Site cables cannot bolt straight to a 1250 A switch's short terminals, so each phase has two bars that share the current, one on each face of its 15 mm thick terminal. The rear one is cranked away from the other; this is the straight one in front, used 1,800 times a year. Below the switch's axis, the housing ends at 100 mm, the 50 mm wide terminal ends at 150 mm and has its M12 bolt at 125 mm, and the M12 bolt for two cable lugs must be at 215 mm, in line with that of the other bar. A voltage-sensing lead with an M4 ring lug also needs a place on it, the next phase is 80 mm away, and at a 52 kA peak it pushes this bar sideways with 3.4 kN/m.

The bar carries 625 A. Standard 50 x 6 mm copper with rounded edges has 295 mm², which gives 2.1 A/mm², and matches the terminal's width. It leaves 30 mm to the next phase. It is sawn to length, drilled and tapped in a jig, and tumbled; it needs no bend.

It runs from 104 to 232 mm below the axis: 4 mm clear of the housing, 46 mm of overlap on the terminal, and 17 mm from the lug bolt's centre to the bar's end. Both bolt holes are 13.5 mm.

The M4 thread for the sensing lead is at 159 mm, 9 mm below the terminal's end. A screw that comes through there meets nothing. The current density at that hole is still only 2.3 A/mm².

The fault push acts on the bar's wide direction. On the 82 mm that hang free it causes less than 5 MPa. The phase's other bar pulls this one flatwise, with 6.4 kN/m at the terminal, where their middles are 21 mm apart. Even if it pulled so hard all the way down, that would cause less than 80 MPa, which half-hard copper bears, so the bar itself needs no brace.

The model, in build123d:

```python
"""Source bar."""

from build123d import *

CLEAR = {3: 3.4, 4: 4.5, 5: 5.5, 6: 6.6, 8: 9, 10: 11, 12: 13.5}
TERMINAL_HOLE = 125
BAR_W = 50
BAR_T = 6
BAR_EDGE = 2.5
SOURCE_TOP = 104
SOURCE_END = 232
CABLE_HOLE = 215
SENSE_HOLE = 159


def oblong(x0, x1, y0, y1, radius=0):
    with BuildSketch() as shape:
        with Locations(((x0 + x1) / 2, (y0 + y1) / 2)):
            Rectangle(abs(x1 - x0), abs(y1 - y0))
        if radius:
            fillet(shape.vertices(), radius)
    return shape.sketch


def disc(diameter, at=(0, 0)):
    with BuildSketch() as shape:
        with Locations(at):
            Circle(diameter / 2)
    return shape.sketch


def prism(sketch, start, end, plane=Plane.XY, draft=0):
    """The sketch drawn out along the plane's normal; with draft it narrows toward end."""
    with BuildPart() as solid:
        for face in sketch.faces():
            face = face if face.normal_at().Z * (end - start) > 0 else -face
            extrude(plane.offset(start) * face, abs(end - start), taper=draft)
    return solid.part


def pins(diameter, places, start, end, plane=Plane.XY, draft=0):
    return [prism(disc(diameter, at), start, end, plane, draft) for at in places]


def cut(shapes):
    add(shapes, mode=Mode.SUBTRACT)


with BuildPart() as flat:
    add(prism(oblong(-BAR_W / 2, BAR_W / 2, 0, BAR_T, BAR_EDGE), SOURCE_TOP, SOURCE_END, Plane.XZ))
    cut(pins(CLEAR[12], [(0, -TERMINAL_HOLE), (0, -CABLE_HOLE)], 0, BAR_T))  # for the M12 bolts of the terminal and of the cable lugs
    cut(pins(4, [(0, -SENSE_HOLE)], 0, BAR_T))

result = flat.part
```
